Two side walls hold each arc chute of a three-pole breaker together and keep the arc off the case, so 600,000 are needed a year. In mm, with y towards the line end from the breaker's middle and z from the panel, each wall takes 8 long tabs of seven 1.5 thick steel plates at y 37.6, from z 26 to 47 in steps of 3.5 and tilted up by 10° to the rear; an 8 long tab of a 1.5 thick lid at y 37.6, z 51; and 16 high tabs of two upright 1.5 thick walls at y 26.3 and 48.85, centred on z 36. The case bounds it at y 22.3 and 50 and at z 4 and 57, and leaves 2 beside the plates for the wall and the tab ends, which are spread over it; hot arc gas sweeps its inner face.

Every piece of the chute hangs on this wall, so its slots are its main work. Each is 0.1 mm larger than its tab both ways: loose enough to assemble by hand, close enough to keep the plates in step. Between the plates' slots 1.85 mm of material remains.

Vulcanised fibre insulates and gives off gas in the arc, which helps to cool it. It comes as sheet, so outline and slots are die cut in one stroke. A thickness of 1 mm leaves room beside it for the spread tabs.

The wall is 27.1 x 52.8. It stands on the case's floor with 0.2 free at the top, so the closed case holds the chute in place without screws.

The rear upright wall sits so close to the case's shoulder at y 50 that a closed slot would have no room for a web behind it. That slot is therefore a notch, open at the rear edge. Being flat, the same piece serves on the left and the right.

CAD program (CadQuery, mm):

```python
"""Chute cheek."""

import cadquery as cq

FLOOR = 4
PLATES = 7
PLATE_T = 1.5
PLATE_PITCH = 3.5
PLATE_TILT = 10
CHUTE_Y, CHUTE_FRONT, CHUTE_BACK, CHUTE_TOP, CHEEK_T, TAB_L = 37.6, 22.5, 49.6, 56.8, 1, 8
PLATE_PLACES = [(CHUTE_Y, 26 + i * PLATE_PITCH) for i in range(PLATES)]
FIBRE_T, BARRIER_Y, LID_Z, WALL_TAB_Z = 1.5, 26.3, 51, 36  # the walls that box a chute in, to their middles
BAFFLE_Y = CHUTE_BACK - FIBRE_T / 2

profile = (
    cq.Sketch()
    .push([((CHUTE_FRONT + CHUTE_BACK) / 2, (FLOOR + CHUTE_TOP) / 2)])
    .rect(CHUTE_BACK - CHUTE_FRONT, CHUTE_TOP - FLOOR)
    .reset()
    .vertices()
    .fillet(1)
    .reset()
    .push(PLATE_PLACES)
    .rect(TAB_L + 0.1, PLATE_T + 0.1, angle=PLATE_TILT, mode="s")
    .reset()
    .push([(CHUTE_Y, LID_Z)])
    .rect(TAB_L + 0.1, FIBRE_T + 0.1, mode="s")
    .reset()
    .push([(BARRIER_Y, WALL_TAB_Z), (BAFFLE_Y, WALL_TAB_Z)])
    .rect(FIBRE_T + 0.1, 2 * TAB_L + 0.1, mode="s")
    .reset()
)

cheek = cq.Workplane("YZ").placeSketch(profile).extrude(CHEEK_T / 2, both=True)

result = cheek
```
